One of these lies on each end of a servo motor's stator core, 40,000 a year in all. It insulates the core's end from twelve coils, guides the winding and, at the rear end, carries the coils' terminals. One design serves both ends.

Heights are from the core's end face, angles from a tooth's middle. The core has a 53 mm bore and twelve 7.5 mm teeth; the slots' floors are at radius 36. Slot liners stand 3 mm out of the core. The coils fill radius 28.7 to 34.4 and build up to 4 mm over their support. Each coil ends on two 1 mm pins at radius 36.4, 2.2 mm either side of its tooth's middle. Pins are 10.5 mm long with knurled feet; they are pressed in until their tips are at height 13, and soldered later.

A ring board, 79 mm across and 1.6 mm thick, lies at height 10.5. It has 2 mm locating holes at radius 37.4, at 15°, 165° and 255°. The bore around everything is at least 80 mm. The winding may reach 155 °C.

PPS with 40% glass stands the winding's heat and the soldering, and fills thin walls well. At this number it is injection-moulded, parted at its flat back.

The base is 3 mm thick and has the core's own slots, so the liners pass through it and locate it. Their ends finish level with it, which puts 3 mm plus the liner's thickness between wire and core.

A flange on each tooth, 6.5 mm high, keeps the turns out of the bore. Behind each coil a post holds the two pins in holes 3.5 mm deep and 0.01 mm tight. The rim rises to 10.5 mm and carries the board clear of the end turns.

Three pegs stand 4 mm above the rim, higher than the pins, so the board is guided before it meets them. Their uneven spacing allows one position only. The gate sits on a flat sunk 0.5 mm into the 79.4 mm rim, so its vestige can't touch the bore.

The model, in build123d:

```python
"""Coil former. The slot liners pass through it and locate it on the stack."""

import math
from build123d import *

STATOR_BORE = 53
SLOTS, TOOTH_W, TOOTH_TIP, SLOT_FLOOR, SLOT_MOUTH, SLOT_R = 12, 7.5, 27.6, 36, 2.4, 0.8
FORMER_T, FORMER_D, FORMER_RIM, FORMER_H, FORMER_FLANGE_H = 3, 79.4, 1.5, 10.5, 6.5
FORMER_FLAT = 0.5                                   # sinks the gate's vestige in the rim, clear of the shell
POST_FROM, POST_HALF, POST_H = 34.9, 3.6, 6         # behind each coil, for its two terminal pins
TERMINAL = (36.4, 2.2)
TERMINAL_D = 1
TERMINAL_GRIP = 3.5
TERMINAL_TIGHT = 0.01
PEG_R = 37.4
PEG_ANGLES = (15, 165, 255)
PEG_D = 1.8
PEG_FOOT_D = 2.6
PEG_L = 4
CUT = Mode.SUBTRACT


def polar(radius, angle):
    return radius * math.cos(math.radians(angle)), radius * math.sin(math.radians(angle))


def turned_by(point, angle):
    (x, y), (c, s) = point, polar(1, angle)
    return x * c - y * s, x * s + y * c


def blends(corners):
    """For each corner (x, y) or (x, y, radius) of a closed outline: where its arc starts, its middle, its end and its centre."""
    for before, corner, after in zip(corners[-1:] + corners[:-1], corners, corners[1:] + corners[:1]):
        at, radius = Vector(*corner[:2]), corner[2] if len(corner) > 2 else 0
        if not radius:
            yield at, at, at, None
            continue
        back, on = (Vector(*before[:2]) - at).normalized(), (Vector(*after[:2]) - at).normalized()
        half, inward = math.radians(back.get_angle(on)) / 2, (back + on).normalized()
        centre = at + inward * (radius / math.sin(half))
        yield at + back * (radius / math.tan(half)), centre - inward * radius, at + on * (radius / math.tan(half)), centre


def shape(corners):
    """A sketch through corners (x, y) or (x, y, radius)."""
    clockwise = sum(a[0] * b[1] - a[1] * b[0] for a, b in zip(corners, corners[1:] + corners[:1])) < 0
    arcs = list(blends(corners[::-1] if clockwise else corners))
    with BuildSketch() as sketch:
        with BuildLine():
            for (start, middle, end, centre), following in zip(arcs, arcs[1:] + arcs[:1]):
                if centre is not None:
                    ThreePointArc(start, middle, end)
                if (following[0] - end).length > 0.0001:
                    Line(end, following[0])
        make_face()
    return sketch.sketch


def turned(profile):
    """A profile of (r, z) or (r, z, radius), revolved about z."""
    with BuildPart() as body:
        revolve(Plane.XZ * shape(profile), Axis.Z)
    return body.part


def ring(bore, outside, start, end):
    return turned([(bore / 2, start), (outside / 2, start), (outside / 2, end), (bore / 2, end)])


def drafted(sketch, start, end, draft, radius=0):
    """A prism along z that narrows from start to end, where its edge is rounded."""
    with BuildPart() as prism:
        extrude(sketch, abs(end - start), taper=draft)
        if radius:
            fillet(prism.edges().group_by(Axis.Z)[-1], radius)
        if end < start:
            mirror(about=Plane.XY, mode=Mode.REPLACE)
    return prism.part.moved(Pos(0, 0, start))


def slot_corners():
    """One side of a slot that lies along x: at its mouth, under the tooth's tip, and at its floor."""
    half = 180 / SLOTS
    under_tip = turned_by((TOOTH_TIP, -TOOTH_W / 2), half)
    slope = math.tan(math.radians(half))
    return [(under_tip[0] + (under_tip[1] - SLOT_MOUTH / 2) * slope, SLOT_MOUTH / 2), under_tip, (SLOT_FLOOR, under_tip[1] + (SLOT_FLOOR - under_tip[0]) * slope)]


def slot_outline():
    mouth, under_tip, floor = slot_corners()
    side = [(STATOR_BORE / 2 - 2, SLOT_MOUTH / 2, 0), (*mouth, 0.3), (*under_tip, SLOT_R), (*floor, SLOT_R)]
    return [(x, -y, radius) for x, y, radius in side] + side[::-1]


def lamination(outside):
    with BuildSketch() as sketch:
        Circle(outside / 2)
        Circle(STATOR_BORE / 2, mode=CUT)
        with PolarLocations(0, SLOTS, 180 / SLOTS):
            add(shape(slot_outline()), mode=CUT)
    return sketch.sketch


r = FORMER_D / 2
with BuildPart() as former:
    extrude(lamination(FORMER_D), FORMER_T)
    add(turned([(r - FORMER_RIM - 0.1, FORMER_T), (r, FORMER_T), (r - 0.1, FORMER_H), (r - FORMER_RIM, FORMER_H)]))
    flat = FORMER_FLAT - r             # the gate's flat, behind a post
    extrude(Plane.YZ * shape([(-r, 0), (flat, 0), (flat, FORMER_T), (flat + 0.1, FORMER_H), (-r, FORMER_H)]), r, both=True, mode=CUT)
    with PolarLocations(0, SLOTS):     # a flange on each tooth keeps the turns out of the bore, and a post holds the coil's two pins
        flange = shape([(STATOR_BORE / 2 + 0.05, -5), (TOOTH_TIP, -5), (TOOTH_TIP, 5), (STATOR_BORE / 2 + 0.05, 5)])
        add(drafted(flange, FORMER_T, FORMER_FLANGE_H, 1))
        back = r - FORMER_RIM / 2
        add(drafted(shape([(POST_FROM, -POST_HALF, 0.5), (back, -POST_HALF), (back, POST_HALF), (POST_FROM, POST_HALF, 0.5)]), FORMER_T, POST_H, 1))
        for side in (-1, 1):
            add(ring(0, TERMINAL_D - TERMINAL_TIGHT, POST_H - TERMINAL_GRIP, POST_H).moved(Pos(TERMINAL[0], side * TERMINAL[1])), mode=CUT)
    foot, peg, tip = PEG_FOOT_D / 2, PEG_D / 2, FORMER_H + PEG_L
    with Locations(*[polar(PEG_R, angle) for angle in PEG_ANGLES]):      # the pegs enter the star board before the pins do
        add(turned([(0, FORMER_T), (foot, FORMER_T), (foot - 0.1, FORMER_H), (peg, FORMER_H), (peg - 0.04, tip - 1), (peg - 0.4, tip), (0, tip)]))

result = former.part
```
